- Function: covers the outer opening of a robot's upper arm at the elbow and holds the grommet through which the harness leaves.
- The opening is 110 mm across, in a flat machined boss about 138.5 mm in outside diameter.
- The boss has four M4 threads, 7.5 mm deep, on a 124 mm circle.
- The split grommet snaps into a 56 mm hole in a 2 mm panel, on the elbow axis.
- Load: the harness tugging sideways as the joint turns.
- It is removed to reach the reducer's screws.
- Painted to match the arm; oil mist and chips.
- Needed: 300 a year.

This is a flat ring, and the grommet sets its thickness at 2 mm. Laser-cut 5052 sheet does the job with no tool and no bends. If the paint is scratched where the harness moves, aluminium doesn't rust.

I make the outside 138 mm. The sheet then covers nearly all of the machined land without overhanging it, and overlaps the opening by 14 mm all round. The four 4.5 mm holes fall in the middle of that overlap, so the sheet lies flat on both sides of each screw.

The 56 mm hole is central, because the harness is swung about and pulled least on the joint's own axis, though it still twists there as the joint turns. The blank is tumbled before painting to take the burr off the edges, so the rubber isn't cut as it snaps in.

The part in CadQuery (millimetres):

```python
"""Elbow cover."""

import cadquery as cq

CLEAR = {3: 3.4, 4: 4.5, 5: 5.5, 6: 6.6, 8: 9.0, 10: 11.0, 12: 13.5, 16: 17.5}
lid_thick = 2
grommet_hole = 56
tip_opening = 110
lid_rim = 12

opening = tip_opening

result = (
    cq.Workplane("XY")
    .circle((opening + 2 * lid_rim + 4) / 2)
    .circle(grommet_hole / 2)
    .extrude(lid_thick)
    .faces(">Z")
    .workplane(origin=(0, 0, 0))
    .polarArray((tip_opening + lid_rim + 2) / 2, 45, 360, 4)
    .hole(CLEAR[4])
)
```
